Where a robot's cable harness comes down out of its conduit, it must be tied to the base, so that the arm's movement doesn't pull at the plugs below.

- The harness runs vertically in a rubber sleeve 22 mm in diameter. Its axis is 7 mm left of the midline and 11 mm forward of the seat face.
- It is held by a cable tie, 7.6 × 1.8 mm.
- Seat: recesses on both sides of a 44 mm wide window, 66 mm across, 18 mm high and 5 mm deep, corners R6, with M4 tapped holes 26.5 mm either side of the midline at mid-height.
- A flat lid closes over the recesses, so nothing may stand out of them.
- Pull of the harness: up to 50 N forward.
- 600 a year, indoors.

A flat strip across the window is enough: the sleeve lies against it and the tie goes round both. It is 2 mm DC01, laser cut, 64 × 14 mm with R4 corners to drop into the recesses, then plated.

Two slots, 2.5 × 8.5 mm, pass the tie. They stand 23.8 mm apart, one tie thickness more than the sleeve, and are centred 7 mm left of the midline, so the tie runs straight back on both sides. Strip and tie together are 3.8 mm thick, inside the 5 mm recess.

A slot leaves 5.5 mm of the strip's height. Pulled forward with 50 N, the strip bears on the window's edges, 44 mm apart, and sees 0.29 N m at the right-hand slot, or 79 MPa. The sheet yields at 140 MPa or more. Two 4.5 mm holes take the M4 screws. These must have button heads, 2.2 mm high, which end 4.2 mm above the seat; cap heads, 4 mm high, would stand 1 mm out of the recess.

The model, in CadQuery:

```python
"""Harness bracket. The harness is tied to it. x runs to the right from the midline and y forward;
the seat face is at y = -114, and the recesses' mid-height at z = 253"""

import cadquery as cq

CLEARANCE = {3: 3.4, 4: 4.5, 5: 5.5, 6: 6.6, 8: 9}
BOX_BACK = -119
REBATE_HALF = 33
REBATE_H = 18
REBATE_DEPTH = 5
REBATE_SCREW_X = 26.5
REBATE_Y = BOX_BACK + REBATE_DEPTH
EAR_HALF, EAR_H, EAR_CORNER = REBATE_HALF - 1, REBATE_H - 4, 4
BASE_TIE_X = -7
BASE_TIE_Z = 253
SHELF_T = 2
WRAP_R = 11
WIDE_TIE_T = 1.8
TIE_SLOT = (2.5, 8.5)


def ears(z):
    """A strip that lies in a rebate across the back window."""
    return (
        cq.Workplane("XZ", origin=(0, REBATE_Y, z))
        .rect(2 * EAR_HALF, EAR_H)
        .extrude(SHELF_T)
        .edges("|Y")
        .fillet(EAR_CORNER)
    )


bracket = (
    ears(BASE_TIE_Z)
    .pushPoints([(side * REBATE_SCREW_X, 0) for side in (-1, 1)])
    .circle(CLEARANCE[4] / 2)
    .cutBlind(SHELF_T)
    .pushPoints([(BASE_TIE_X + side * (WRAP_R + WIDE_TIE_T / 2), 0) for side in (-1, 1)])
    .rect(*TIE_SLOT)
    .cutBlind(SHELF_T)
)

result = bracket
```
